The front wheel of a jet-shaped toy drone needs a leg. Datum is the floor under the axle, x forward.

The wheel is 13.2 mm in diameter with a hub 3 mm wide. It turns on a 5.6 mm long steel pin at z 6.6: 1.4 mm plain shank, knurled to 1.5 mm under its head, with crests at 1.6. The foam nose above is hollow and open below. It offers only two cross walls, 3 mm thick, with their undersides at z 21.5: one centred near x -14, one at x 29. The hollow between them is more than 10 mm high and 20 mm wide.

A hard landing puts 6.4 N up through the wheel. Styling wants a round chin turret, 17 mm across, centred at x 18 and about 6 mm deep. The leg is glued to the foam. 100,000 a year.

The leg has to bridge 43 mm between two foam walls, with the wheel's load in between. ABS takes glue well, and one injection moulding includes the turret.

A 0.9 mm plate lies on both walls, with a foot 14 mm wide at the rear one, which is nearer the wheel and takes more load. A lug stands inside each wall to place the leg. A rib joins the lugs and is deepest, 5.6 mm, over the wheel. There the landing bends it by 6.4 × 13.85 × 29 / 42.85 = 60 N·mm, about 5.5 MPa on plate and rib.

Two cheeks, 1 mm thick and 3.5 mm apart, straddle the hub with 0.5 mm to spare. They thicken to 1.6 mm above the wheel, and a web ties them. Their 1.48 mm holes grip the pin's knurl and let its shank slip through. The turret is a hollow cup, so it adds little mass.

The model, in CadQuery:

```python
"""Nose leg. Stands over its wheel's axle; its plate carries the round chin turret and is glued to the foam's two cross walls: the rear one is the wall of a round duct, the front one a bulkhead."""

import math
import cadquery as cq

ROTOR_X = 64.5
SLOPE = math.tan(math.radians(1))  # draft of the plastic pieces
DEEP_SLOPE = math.tan(math.radians(0.6))  # draft of their ribs, posts and bores
FOAM_WALL = 3
DUCT_R = 37.5
WHEEL_R = 6.6
AXLE_L = 5.6
FORK_HOLE = 1.48
LEG_T, PLATE_T, RIB_T, FORK_GAP, FORK_R = 1, 0.9, 1.15, 3.5, 2.2
NOSE_WHEEL_X, BELLY_Z, BULKHEAD_X, NOSE_LUG, NOSE_FOOT, NOSE_RIB = 117.5, 21.5, 146.5, (6, 3), 14, 5.6
CHIN_X, CHIN_R, CHIN_Z = 135.5, 8.5, 15.6


def taper(d, z0, z1, at=(0, 0), slope=SLOPE):
    """A drafted round that is d across at z0 and narrows toward z1."""
    return (
        cq.Workplane("XZ", origin=(*at, 0))
        .polyline([(0, z0), (d / 2, z0), (d / 2 - slope * abs(z1 - z0), z1), (0, z1)])
        .close()
        .revolve(360, (0, 0), (0, 1))
    )


def block(length, width, r, z0, z1, at=(0, 0), slope=SLOPE):
    """A drafted block with round corners that has its size at z0 and narrows toward z1."""
    def outline(less):
        sketch = cq.Sketch().rect(length - 2 * less, width - 2 * less)
        return sketch.vertices().fillet(max(r - less, 0.1)) if r else sketch

    end = outline(slope * abs(z1 - z0)).moved(cq.Location((0, 0, z1 - z0)))
    return cq.Workplane(origin=(*at, z0)).placeSketch(outline(0), end).loft(ruled=True)


def fork(top, back, front, root=LEG_T + 0.1):
    """Two cheeks from z = top down round an axle on the origin's plumb line, with the holes for its pin; over the wheel they thicken to root."""
    y, tip, over = FORK_GAP / 2, WHEEL_R - 3, 2 * WHEEL_R + 1
    cheeks = (
        cq.Workplane("YZ")
        .polyline([
            (y, tip),
            (y + LEG_T, tip),
            (y + LEG_T + 0.04, WHEEL_R + 1.3),
            (y + root, over),
            (y + root + 0.01 * (top - over), top),
            (y - 0.009 * (top - tip), top),
        ])
        .close()
        .extrude(15, both=True)
        .mirror("XZ", union=True)
    )
    return (
        cq.Workplane("XZ")
        .moveTo(-FORK_R, WHEEL_R)
        .lineTo(back, top)
        .lineTo(front, top)
        .lineTo(FORK_R, WHEEL_R)
        .threePointArc((0, WHEEL_R - FORK_R), (-FORK_R, WHEEL_R))
        .close()
        .moveTo(0, WHEEL_R)
        .circle(FORK_HOLE / 2)
        .extrude(AXLE_L, both=True)
        .intersect(cheeks)
    )


def cup(less):
    """The chin turret's round body, smaller by less all round and at the bottom."""
    body = taper(2 * (CHIN_R - less), BELLY_Z, CHIN_Z + less, (chin, 0))
    return body.faces("<Z").edges().fillet(2.2 - less)


low, chin = BELLY_Z - PLATE_T, CHIN_X - NOSE_WHEEL_X
back, front = ROTOR_X + DUCT_R + FOAM_WALL / 2 + 0.15 - NOSE_WHEEL_X, BULKHEAD_X - NOSE_WHEEL_X
middle = (back + front) / 2
hollow = cup(PLATE_T)

leg = (
    block(front - back + FOAM_WALL - 0.4, 7, 1, BELLY_Z, low, (middle, 0))
    .union(block(FOAM_WALL - 0.4, NOSE_FOOT, 1, BELLY_Z, low, (back, 0)))
    .union(fork(low, -4.5, 3.5, 1.6))
    .union(block(LEG_T, FORK_GAP + LEG_T, 0, 2 * WHEEL_R + 1.2, low, (2.2, 0), -0.009))
    .union(cup(0))
    .cut(hollow)
    .union(block(3.5, 1.2, 0.3, low, CHIN_Z + 0.5, (chin + CHIN_R + 1.2, 0)))
)

gap = (FOAM_WALL + RIB_T) / 2 + 0.03
for x in (back + gap, front - gap):
    leg = leg.union(block(RIB_T, NOSE_LUG[0], 0, BELLY_Z, BELLY_Z + NOSE_LUG[1], (x, 0), DEEP_SLOPE))

# a rib from lug to lug, deepest over the wheel, which crosses the turret
rib = block(front - back - 2 * gap, RIB_T + 0.1, 0, CHIN_Z, BELLY_Z + NOSE_RIB, (middle, 0), DEEP_SLOPE)
eave = BELLY_Z + 0.3 + NOSE_LUG[1] - 1.2
roof = (
    cq.Workplane("XZ")
    .polyline([(back, BELLY_Z), (back, eave), (0, BELLY_Z + NOSE_RIB + 0.3), (front, eave), (front, BELLY_Z)])
    .close()
    .extrude(5, both=True)
)
leg = leg.union(rib.intersect(roof)).union(rib.intersect(hollow))

result = leg
```
